- Stiffens the corner where a pallet truck's fork meets the upright carriage plate. Each fork has two, and 400 are needed a year.
- Datum: the heel, at the fork's top face; y toward the tip, z up.
- Fork: a 6 mm channel, 180 wide outside, with its lower edges at z −60. Its top may be slotted behind the plate.
- Carriage plate: 12 mm, from y −12 to 0, at least 450 mm high here.
- Lowered, the fork covers a leg 100 mm wide on the same centreline. From y 635 the leg's cheeks are 124 wide.
- A fixed cross plate ends at y −70.
- Load: 6.4 kN a fork, centred at y 600, lifted and set down all day.

The moment at the heel is 6.4 kN × 600 mm = 3.8 kN m a fork, too much for a 6 mm channel with a weld across its root. So the rib goes round the corner in one piece and no weld has to turn the load. It is laser cut from 20 mm S355.

It stands 58 to 78 mm from the fork's centre, 8 mm clear of the leg. Inside the fork it is 54 mm deep, down to the channel's lower edge. With the channel, the pair sees about 98 MPa at the heel. From y 345 it tapers to 15 mm and ends at 620, short of the cheeks.

Behind the plate it is 53 mm deep, which leaves 5 mm to the cross plate. With 90 mm of carriage plate it carries its half of the moment at about 100 MPa. Above z 130 it thins to 18 mm at z 430, so the plate does not meet a sudden step in stiffness.

Every lift pulls open the inner corner, at y −12 and z −6, and a crack could start there if it were sharp. So it has a 6 mm radius, the most that fits under the plate in the thickness of the fork's top. The fork's designer is asked to run the slot in that top 6 mm on under the plate, to y −6; without this the rib can't seat.

The part in CadQuery (millimetres):

```python
"""Rib. Runs inside the tine and up the carriage plate, and carries the load round the heel. x runs toward the fork's tip and y up, from the vehicle's front and the floor: the heel, at the fork's top face, is at x 805, y 90."""

import cadquery as cq

CHEEK_FROM = 1440
FORK_LOW = 90
HEEL_Y = 805
TINE_H = 60
TINE_T = 6
CARRIAGE_T = 12
RIB_T, RIB_FRONT, RIB_TOP, RIB_FULL, RIB_END = 20, 740, 520, 1150, CHEEK_FROM - 15
CARRIAGE_Y = HEEL_Y - CARRIAGE_T
HEEL_R = 6  # every lift pulls this corner open; the slot in the tine's top must run on as far under the plate, to clear it

top, low = FORK_LOW - TINE_T, FORK_LOW - TINE_H

result = (
    cq.Workplane("XY")
    .polyline([
        (RIB_FRONT + 15, low),
        (RIB_FULL, low),
        (RIB_END, top - 15),
        (RIB_END, top),
        (CARRIAGE_Y, top),
        (CARRIAGE_Y, RIB_TOP),
        (CARRIAGE_Y - 18, RIB_TOP),
        (RIB_FRONT, RIB_TOP - 300),
        (RIB_FRONT, low + 15),
    ])
    .close()
    .extrude(RIB_T)
    .edges("|Z")
    .edges(cq.selectors.NearestToPointSelector((CARRIAGE_Y, top, RIB_T / 2)))
    .fillet(HEEL_R)
)
```
